Three joints of a robot end their travel where two steel posts meet, each 18 mm across and 24 mm long above its collar, and one post of each pair needs a cushion that softens the first touch before steel takes the load. At the end of normal travel the closest pair stands 23 mm apart, centre to centre, and the cushion must not touch yet. It has to stay on its post by itself among dust and grease; with three to a robot, 4,500 are used a year.

Between the bare posts there are 23 − 18 = 5 mm at the end of travel, so the cushion's wall must be thinner than that. I take a tube of 26 mm outside and 17.5 mm bore, a wall of 4.25 mm. It leaves about 0.8 mm before contact.

The bore is 0.5 mm smaller than the post. The sleeve is stretched on by 3% and grips without glue or a clip. A worn one can be pulled off by hand where its 23 mm find room beyond the post's tip. The post on the base has 24 mm there, under the turret. The two on the lower arm have only 13 mm at the shoulder and 8.5 mm at the elbow before the casting opposite, so there the arm must come off that joint first.

TPU stands grease and abrasion and returns to shape after a squeeze. It won't stop a robot at full speed; the steel posts do that.

A plain ring needs no mould: it is cut from tube in 23 mm lengths, which leaves the last millimetre of the post bare.

The model, in CadQuery:

```python
"""Stop buffer."""

import cadquery as cq

STOP_BUFFER, STOP_BUFFER_BORE, STOP_BUFFER_LENGTH = 26, 17.5, 23

result = (
    cq.Workplane("XY")
    .circle(STOP_BUFFER / 2)
    .circle(STOP_BUFFER_BORE / 2)
    .extrude(STOP_BUFFER_LENGTH)
)
```
